A racing quadcopter needs a five-inch propeller that turns anticlockwise seen from above and gives 12.5 N at 25,000 rpm, running on to 28,000 in flight. It sits on an 11 mm face and is centred by a 4.98 mm stud. The stud stands 13.8 mm above that face and is threaded from 4.8 mm up; the lock nut has an 11 mm flange and is 6.8 mm high. A fixed plate stands 68 mm from the axis. Blades strike gates and grass, and pilots change them between heats. Two are fitted to each craft, so production is 6,000 a year.

Strikes and spin both load the blade, so I choose polycarbonate, which bends before it breaks. At 6,000 a year a mould pays, and it gives every blade the same twist.

Three blades sweep 129 mm and pass the fixed plate by about 3.6 mm. A blade weighs about 1 g and pulls 260 N at 28,000 rpm. Near the hub it is 2.5 mm thick, with 23 mm² of section, so the direct stress is 11 MPa; 2 mm fillets spread the bending at the root. Trailing edges are 0.5 mm and tips 1 mm thick, so that the mould fills.

The hub is 13 mm across with 1° of draft, and 7 mm high, which lets the nut use the stud's full length. The blades are cut level with the hub's top to 6.8 mm radius, to clear the nut's flange. The bore is reamed to 5 mm for centring.

CAD program (build123d, mm):

```python
"""Propeller CCW."""

import math
from build123d import *

SHAFT_D = 5
EDGE = 0.3
HUB_D, HUB_H, DRAFT, ROOT_FILLET, NUT_SEAT_BLEND = 13, 7, 1, 2, 4
HUB_BORE = SHAFT_D  # reamed, so that the stud centres the propeller within 0.02
BLADES, CAMBER = 3, 0.05
AEROFOIL = [0, 0.55, 0.88, 1, 0.96, 0.84, 0.68, 0.5, 0]  # share of the thickness, from the round nose to the trailing edge
STATIONS = [(1 - math.cos(math.pi * k / (len(AEROFOIL) - 1))) / 2 for k in range(len(AEROFOIL))]  # share of the chord
BLADE = [  # radius; leading edge across, up; trailing edge across, up; thickness
    (3.5, 3, 5.2, -3.2, 2.8, 2.8),
    (8, 4.9, 6.4, -5.8, 1.9, 2.5),
    (13, 5.9, 7.5, -7.9, 0.6, 1.9),
    (19, 6.2, 8.6, -8.8, 0.5, 1.6),
    (26, 5.9, 9.4, -9.2, 1.6, 1.4),
    (33, 5.4, 9.5, -9.1, 2.8, 1.3),
    (40, 4.6, 9.2, -8.6, 3.8, 1.2),
    (47, 3.5, 8.6, -7.8, 4.4, 1.2),
    (53, 2.3, 8, -7, 4.8, 1.2),
    (57.5, 1.2, 7.4, -6.4, 4.9, 1.2),
    (60.3, 0, 6.8, -6.1, 4.8, 1.1),
    (62.1, -2, 6, -6.4, 4.5, 1.1),
    (63.2, -4.2, 5.1, -7, 4.1, 1),
    (63.9, -6, 4.3, -7.6, 3.7, 1),
]  # the trailing edges are rounded off at 0.5 thick and the tips are 1 thick, so that they fill


def blade_line(row, lift=0, hand=1):
    """Points from leading to trailing edge: the camber line, or with lift 1 or -1 the back or the face."""
    radius, lead_y, lead_z, trail_y, trail_z, thickness = row
    chord = math.hypot(lead_y - trail_y, lead_z - trail_z)
    depth = thickness * chord / (lead_y - trail_y)
    return [Vector(radius, hand * (lead_y + s * (trail_y - lead_y)), lead_z + s * (trail_z - lead_z) + 4 * CAMBER * chord * s * (1 - s) + lift * fullness * depth / 2) for s, fullness in zip(STATIONS, AEROFOIL)]


def blade_section(row, hand):
    """One smooth curve, from the middle of the face round both edges."""
    back, face, middle = blade_line(row, 1, hand), blade_line(row, -1, hand), len(AEROFOIL) // 2
    points = [*face[middle:0:-1], *back, *face[-2:middle:-1]]
    return Face(Wire([Edge.make_spline(points, periodic=True, parameters=list(range(len(points) + 1)))]))


hand = 1

lean = math.tan(math.radians(DRAFT)) * HUB_H
with BuildPart(mode=Mode.PRIVATE) as blade:
    loft([blade_section(row, hand) for row in BLADE])
with BuildPart() as propeller:
    with Locations((0, 0, HUB_H / 2)):
        Cone(HUB_D / 2 + lean / 2, HUB_D / 2 - 1.5 * lean, 2 * HUB_H, rotation=(0, 0, 180 / BLADES))
    with PolarLocations(0, BLADES):
        add(blade.part)
    fillet([e for e in propeller.edges().filter_by(GeomType.BSPLINE) if all(math.hypot((e @ t).X, (e @ t).Y) < HUB_D / 2 + lean for t in (0, 0.5, 1))], ROOT_FILLET)
    with BuildSketch(Plane.XZ):
        with BuildLine():
            seat = Line((0, HUB_H), (HUB_D / 2 + EDGE, HUB_H))
            blend = JernArc(seat @ 1, (1, 0), NUT_SEAT_BLEND, 90)
            Polyline(blend @ 1, ((blend @ 1).X, 2 * HUB_H), (0, 2 * HUB_H), seat @ 0)
        make_face()
        Rectangle(HUB_D, HUB_H, align=(Align.MIN, Align.MAX))
    revolve(axis=Axis.Z, mode=Mode.SUBTRACT)
    with Locations(Rot(180, 0, 0)):
        CounterSinkHole(HUB_BORE / 2, HUB_BORE / 2 + EDGE, counter_sink_angle=90)

result = propeller.part
```
